A small servo motor turns a robot's torch through a toothed belt, and I need its pulley. The shaft is 8 mm, stands 25 mm out of the motor's face and has a 3 mm parallel key from 6.5 to 24 mm. The belt is HTD 5M, 9 mm wide, and its middle runs 10.5 mm from the motor's face. It drives a 36-tooth wheel, and the step must be at least 2.5:1. That wheel has its only rim on the motor's side. The belt is endless and is laid on from the open end with the motor slid in. A mounting plate and a cover leave room from 3 to 30 mm ahead of the motor's face. Peak torque is 1 N m, at up to 3,500 rpm in both directions. Make 400 a year.

A ratio of 2.5 from 36 teeth allows 14 at most, and the keyway forbids going much lower. With 14 teeth, 2.9 mm of metal remains between tooth root and keyway; with 12 it would be 1.4 mm. So 14 it is, with a peak belt pull of 1/0.0111 = 90 N.

I turn it from 6061, mill the teeth, broach the keyway and anodise it. The teeth are 10 mm wide for the 9 mm belt. One 1.5 mm rim stands on the outer side, opposite the wheel's, so the two together keep the belt in place.

The teeth face the motor, from 5.5 to 15.5 mm. The 20 mm hub points outward and ends level with the shaft at 25 mm. There an M4 set screw is easy to reach, and it bears on the key rather than marking the shaft.

The part in build123d (millimetres):

```python
"""J6 motor pulley. z = 0 is the rim's outer face, 17 mm ahead of the motor's face, and Z points back to the motor."""

import math
from typing import NamedTuple
from build123d import *

X, Y, Z = Vector(1, 0, 0), Vector(0, 1, 0), Vector(0, 0, 1)
ORIGIN = Vector(0, 0, 0)
PITCH = {3: 0.5, 4: 0.7, 5: 0.8, 6: 1, 8: 1.25, 10: 1.5, 12: 1.75, 14: 1, 16: 1.5, 20: 1.5, 25: 1.5, 32: 1.5}  # ISO coarse threads; fine ones from M14, for glands
TAP_DRILL = {3: 2.5, 4: 3.3, 5: 4.2, 6: 5, 8: 6.8, 10: 8.5, 12: 10.2, 14: 13, 16: 14.5, 20: 18.5, 25: 23.5, 32: 30.5}
POINT, JIG_POINT = math.tan(math.radians(20)), math.tan(math.radians(31))  # height of a drill's point over its radius: 140 degrees, and 118 in a jig
KEY = {8: (3, 1.8, 1.4), 10: (3, 1.8, 1.4), 14: (5, 3, 2.3), 16: (5, 3, 2.3), 19: (6, 3.5, 2.8), 65: (3, 1.8, 1.4)}  # DIN 6885 by shaft: width and height, depth in the shaft, depth in the hub
REAM = 0.2


def facing(at, out):
    """The plane through a point that looks along out."""
    return Plane(at, x_dir=Y if abs(out.X) > 0.9 else X, z_dir=out)


def on(at, out, turn=0):
    """Where a round piece sits: its origin on a point, its Z along out."""
    return facing(at, out).location * Rot(0, 0, turn)


def plan(z=0):
    return Plane.XY.offset(z)


def polar(r, angle):
    return r * math.cos(math.radians(angle)), r * math.sin(math.radians(angle))


def spaced(count, first=0):
    return [first + 360 * k / count for k in range(count)]


def arcs(circles, grow=0):
    """The arcs (start, middle, end) of a line led anticlockwise round circles (u, v, r). A negative r makes a hollow."""
    normals = []
    for (u0, v0, r0), (u1, v1, r1) in zip(circles, circles[1:] + circles[:1]):
        normals.append(math.atan2(v1 - v0, u1 - u0) - math.acos((r0 - r1) / math.hypot(u1 - u0, v1 - v0)))
    out = []
    for (u, v, r), enter, leave in zip(circles, normals[-1:] + normals, normals):
        sweep = (leave - enter) % math.tau if r > 0 else -((enter - leave) % math.tau)
        out.append([(u + (r + grow) * math.cos(a), v + (r + grow) * math.sin(a)) for a in (enter, enter + sweep / 2, leave)])
    return out


def outline(circles, plane=Plane.XY, grow=0):
    """The sketch inside those arcs and their tangents."""
    bends, edges = arcs(circles, grow), []
    for bend, following in zip(bends, bends[1:] + bends[:1]):
        edges += [Edge.make_three_point_arc(*bend), Edge.make_line(bend[2], following[0])]
    return plane * Face(Wire(edges))


def swung(circles, angle, about=(0, 0)):
    """Circles turned about their origin and moved to a point."""
    c, s = polar(1, angle)
    return [(about[0] + u * c - v * s, about[1] + u * s + v * c, r) for u, v, r in circles]


def profile(points, at=ORIGIN, out=Z):
    """The half section of a round shape, from corners (r, height) or (r, height, radius)."""
    face = Face(Wire.make_polygon([p[:2] for p in points]))
    for p in points:
        if len(p) == 3:
            face = face.fillet_2d(p[2], [min(face.vertices(), key=lambda v: math.dist((v.X, v.Y), p[:2]))])
    frame = facing(at, out)
    return Plane(at, x_dir=frame.x_dir, z_dir=-frame.y_dir) * face


def stepped(outside, inside=(), lead=0.4):
    """The half section of a turned piece, from lengths (diameter, from, to) in rising order; outer corners are chamfered where there is room."""
    corners = [(d / 2, z) for d, *ends in outside for z in ends]
    bore = [(d / 2, z) for d, *ends in inside for z in ends][::-1]
    corners += bore or [(0, outside[-1][2]), (0, outside[0][1])]
    points = []
    for a, b, c in zip(corners[-1:] + corners, corners, corners[1:] + corners[:1]):
        convex = (b[0] - a[0]) * (c[1] - b[1]) - (b[1] - a[1]) * (c[0] - b[0]) > 0
        if convex and b[0] and min(math.dist(a, b), math.dist(b, c)) > 2.2 * lead:
            points += [tuple(v + (w - v) * lead / math.dist(b, q) for v, w in zip(b, q)) for q in (a, c)]
        else:
            points.append(b)
    return points


class Holes(NamedTuple):
    """Like holes in one face. A tapped one is drawn at its major diameter."""
    spots: list
    out: Vector
    d: float
    depth: float
    tapped: bool = False
    through: bool = True
    sink: tuple = ()  # counterbore: diameter, depth
    reamed: bool = False
    fine: float = 0  # pitch of a fine thread
    cone: bool = False  # the counterbore ends in a countersink
    runout: float = 0  # of the drill, past a reamer
    point: float = POINT

    @property
    def pitch(self):
        return self.fine or PITCH[self.d]

    @property
    def core(self):
        """The drill's diameter."""
        return self.d - self.fine if self.fine else TAP_DRILL[self.d] if self.tapped else round(self.d - REAM * self.reamed, 1)

    def drilled(self):
        """The depth of the full drill diameter."""
        return self.depth + (0 if self.through else 3 * self.pitch if self.tapped else self.runout)

    def countersink(self):
        """Its diameter and its depth, where it starts in the cone of the counterbore's drill."""
        return self.sink[0] - 2, self.sink[1] + JIG_POINT

    def section(self):
        r, core = self.d / 2, self.core / 2
        mouth = [(self.sink[0] / 2, 0), (self.sink[0] / 2, -self.sink[1]), (r, -self.sink[1])] if self.sink else [(r, 0)]
        if self.cone:
            d, sunk = self.countersink()
            mouth[2:] = [(d / 2, -sunk), (r, r - d / 2 - sunk)]
        runout = [(core, -self.depth), (core, -self.drilled())] if self.drilled() > self.depth else []
        return [(0, 0), *mouth, (r, -self.depth), *runout, (0, -self.drilled() - (0 if self.through else core * self.point))]

    def cutters(self):
        one = Solid.revolve(profile(self.section()), 360, Axis.Z)
        return [one.moved(on(p, self.out)) for p in self.spots]


def tapped(spots, out, size, depth, through=False):
    return Holes(spots, out, size, depth, True, through)


def machine(*features):
    """Cuts holes, seats and grooves from the piece that is being built."""
    if features:
        add([cutter for feature in features for cutter in feature.cutters()], mode=Mode.SUBTRACT, clean=False)


class Pulley(NamedTuple):
    """An HTD 5M pulley with one rim; its mate has the rim on the other side. Z runs from the rim's back toward the teeth."""
    teeth: int
    bore: float
    hub: float = 0
    behind: float = 0  # length of a hub behind the rim
    ahead: float = 0  # length of a hub beyond the teeth

    @property
    def pitch_d(self):
        return self.teeth * BELT_PITCH / math.pi

    @property
    def tip(self):
        return round(self.pitch_d - 2 * BELT_CORD, 1)

    @property
    def screw_z(self):
        return -self.behind / 2 if self.behind else RIM + TEETH_W + 3.2

    def half_section(self):
        lengths = [(self.hub, -self.behind, 0)] * bool(self.behind) + [(self.tip + 2 * RIM_RISE, 0, RIM), (self.tip, RIM, RIM + TEETH_W)]
        lengths += [(self.hub, RIM + TEETH_W, RIM + TEETH_W + self.ahead)] * bool(self.ahead)
        return stepped(lengths, [(self.bore, lengths[0][1], lengths[-1][2])])

    def set_screw(self):
        return tapped([Vector(self.hub / 2, 0, self.screw_z)], X, 4, self.hub / 2 - self.bore / 2 + 1.5, True)

    def slot(self):
        return HubSlot(self.bore, -self.behind, RIM + TEETH_W + self.ahead)


BELT_PITCH = 5
BELT_CORD = 0.57
TEETH_W, RIM, RIM_RISE = 10, 1.5, 2.5
TOOTH_DEPTH, TOOTH_ROOT, TOOTH_TIP, TOOTH_FLARE = 2.2, 1.6, 0.48, 6  # the HTD 5M groove: depth, radii and flank angle
J6_MOTOR_PULLEY = Pulley(14, 8, 20, behind=8)


def disc(d, z=0):
    return plan(z) * Face(Wire.make_circle(d / 2))


def turned(points, *features):
    with BuildPart() as part:
        revolve(profile(points), Axis.Z)
        machine(*features)
    return part.part


class HubSlot(NamedTuple):
    """The keyway through a hub."""
    d: float
    low: float
    high: float

    @property
    def roof(self):
        return self.d / 2 + KEY[self.d][2]

    def cutters(self):
        width = KEY[self.d][0]
        return [Solid.make_box(self.roof, width, self.high - self.low, Plane((0, -width / 2, self.low)))]


class BeltTeeth(NamedTuple):
    pulley: Pulley
    z: float = RIM

    def gap(self):
        """The groove on +X, anticlockwise: the rounded tip before it, its root, and the tip after it."""
        rim, root = self.pulley.tip / 2 - TOOTH_TIP - 0.01, self.pulley.tip / 2 - TOOTH_DEPTH + TOOTH_ROOT
        u, v = polar(rim, TOOTH_FLARE + math.degrees(math.asin((TOOTH_ROOT + TOOTH_TIP - root * math.sin(math.radians(TOOTH_FLARE))) / rim)))
        return [(u, -v, TOOTH_TIP), (root, 0, -TOOTH_ROOT), (u, v, TOOTH_TIP)]

    def cutters(self):
        wheel = outline([circle for a in spaced(self.pulley.teeth) for circle in swung(self.gap(), a)], plan(self.z))
        return [Solid.extrude(Face(disc(self.pulley.tip + 2, self.z).outer_wire(), [wheel.outer_wire()]), Z * TEETH_W)]


size = J6_MOTOR_PULLEY

result = turned(size.half_section(), BeltTeeth(size), size.slot(), size.set_screw())
```
